In a driverless reel truck, this horizontal floor carries the battery above the hydraulic bay and closes a box between the front wall, a bulkhead 1,020 mm behind it and two side plates 1,470 apart. With x from the front wall's inner face and y from the centre line, an 835 kg battery rolls on two bars, at x = 599 to 614 and 1,005 to 1,020, and a welded partition stands at x = 535 to 545. Two 18.5 mm charging leads pass at x = 49, y = 225 and 255, three pump leads with their lugs at x = 455, y = 445 to 555, and a row of control cables at x = 115 to 135, y = -120 to -440, while two fan brackets take M6 screws at x = 315 and 415, y = ±665; the bay is dry and dusty, and 20 are needed a year.

The plate has to carry 8.2 kN and let three groups of leads through. I make it from 15 mm S355, laser-cut, and weld it to the walls all round.

Half the battery's weight rests on the front bar, 54 mm behind the partition. The rear bar lies against the bulkhead. So the plate between them sees only a few MPa. The thickness serves stiffness, and it lets the fan screws be tapped straight into the plate without nuts below.

The charging leads get a 74 mm round hole, which takes a grommet. The pump leads get a window of 174 × 184, so their lugs pass and a hand can reach the bolts. The control cables share one slot of 130 × 624, so each can drop where its plug is. Both windows have 20 mm corners, which rubber edging can follow.

The part in build123d (millimetres):

```python
"""Shelf. x = 0 lies 155 ahead of the front wall's inner face; z = 0 is the underside."""

import math
from build123d import *

SIDES = (-1, 1)  # left, right


def grid(us, vs):
    return [(u, v) for u in us for v in vs]


def both(v):
    return (-v, v)


HALF, SIDE_T = 750, 15  # half the width
INSIDE = HALF - SIDE_T
WALL_X, WALL_T = 130, 25  # front wall, set back for the mast
BAY_X = WALL_X + WALL_T
BACK_X = 1190
BULKHEAD_X = BACK_X - SIDE_T
PARTITION_T = 10
PORT_D = 74
WINDOWS = {"Pump": ((585, 500), (174, 184), SIDE_T), "Valve": ((278, -250), (130, 624), SIDE_T), "Partition": ((450, 1290), (260, 90), PARTITION_T)}  # centre, size and plate
WINDOW_R = 20
COLLECTOR_AT = (220, 240)
CHARGE_X = 204
FAN_X = 520
FAN_Y = 690
FAN_FEET = grid(both(50), (-25,))
CUT = Mode.SUBTRACT


def rounded(points):
    """The lines and arcs round corners (u, v) or (u, v, radius)."""
    spots, runs = [Vector(p[0], p[1]) for p in points], []
    for k, (point, here) in enumerate(zip(points, spots)):
        if len(point) < 3 or not point[2]:
            runs.append([here])
            continue
        back, on = (spots[k - 1] - here).normalized(), (spots[(k + 1) % len(spots)] - here).normalized()
        half = math.acos(back.dot(on)) / 2
        reach = point[2] / math.tan(half)
        runs.append([here + back * reach, here + (back + on).normalized() * point[2] * (1 / math.sin(half) - 1), here + on * reach])
    edges = []
    for run, following in zip(runs, runs[1:] + runs[:1]):
        if len(run) == 3:
            edges.append(Edge.make_three_point_arc(*run))
        if (run[-1] - following[0]).length > 1e-6:
            edges.append(Edge.make_line(run[-1], following[0]))
    return edges


def outline(points):
    return Face(Wire(rounded(points)))


def rect(us, vs, r=0):
    return [(us[0], vs[0], r), (us[1], vs[0], r), (us[1], vs[1], r), (us[0], vs[1], r)]


def plate(t, corners, holes=(), windows=()):
    """A flat piece: its outline or its diameter, round holes as (diameter, places), and windows."""
    with BuildPart() as piece:
        with BuildSketch():
            if isinstance(corners, list):
                add(outline(corners))
            else:
                Circle(corners / 2)
            for d, places in holes:
                with Locations(*places):
                    Circle(d / 2, mode=CUT)
            if windows:
                add([outline(w) for w in windows], mode=CUT)
        extrude(amount=t)
    return piece.part


CHARGE_PORT = (CHARGE_X + 8, COLLECTOR_AT[1])


def window(name, grown=0, side=1):
    (u, v), (wide, high), _ = WINDOWS[name]
    return rect([side * u + e for e in both(wide / 2 + grown)], [v + e for e in both(high / 2 + grown)], WINDOW_R + grown)


fans = [(FAN_X + u, s * (FAN_Y + v)) for s in SIDES for u, v in FAN_FEET]

result = plate(SIDE_T, rect((BAY_X, BULKHEAD_X), both(INSIDE)), [(PORT_D, [CHARGE_PORT]), (6, fans)], [window("Pump"), window("Valve")])
```
